The supply cable of a robot tool plugs into a panel socket above the driver board, inside a round can. Something has to carry that socket.

- Socket: 12 mm thread, 15 mm flange, and a panel nut 14 mm across flats. Take its centre as the datum.
- Support: two M3 standoffs at (−22, 4) and (22, 4) mm, ending at the same height.
- The can's wall is 17 mm from the datum in the +y direction, curving in to 59 mm radius about a centre at (0, −42).
- A hand pushes the plug home with about 50 N.
- The board below must stay visible and its plugs reachable.
- Two a year.

Two standoffs and one socket call for a small bridge. A flat 2 mm plate of 6061-T6, cut by laser, is enough and needs no bending.

A bar 10 mm wide with round ends joins the two 3.4 mm screw holes, 44 mm apart. Its ends reach 56 mm from the can's centre, 3 mm inside the wall. Round the socket the bar widens to a disc of 22 mm, which supports the 15 mm flange and the nut all round; 3 mm fillets blend the two. The rest of the board stays open.

The socket's hole is 12.2 mm and leaves 9.8 mm of plate across the middle. A 50 N push gives 50 × 44 / 4 = 550 N mm there, and 550 / (9.8 × 2² / 6) = 84 MPa, about a third of the alloy's yield.

The part in build123d (millimetres):

```python
"""Socket plate."""

from build123d import *

CLEAR = {2: 2.4, 2.5: 2.9, 3: 3.4, 4: 4.5, 5: 5.5, 8: 9}  # clearance holes
BOARD_HOLES = [(-50, -8), (50, -8), (-22, 46), (22, 46)]
SOCKET_AT = (0, 42)
SOCKET_HOLE = 12.2
SOCKET_PLATE_T = 2

with BuildPart() as plate:
    with BuildSketch() as outline:
        with Locations((0, BOARD_HOLES[3][1] - SOCKET_AT[1])):
            SlotCenterToCenter(2 * BOARD_HOLES[3][0], 10)
        Circle(11)
        fillet(outline.vertices().filter_by(lambda v: abs(v.X) < 12), 3)
        Circle(SOCKET_HOLE / 2, mode=Mode.SUBTRACT)
        with Locations(*[(x, y - SOCKET_AT[1]) for x, y in BOARD_HOLES[2:]]):
            Circle(CLEAR[3] / 2, mode=Mode.SUBTRACT)
    extrude(amount=SOCKET_PLATE_T)

result = plate.part
```
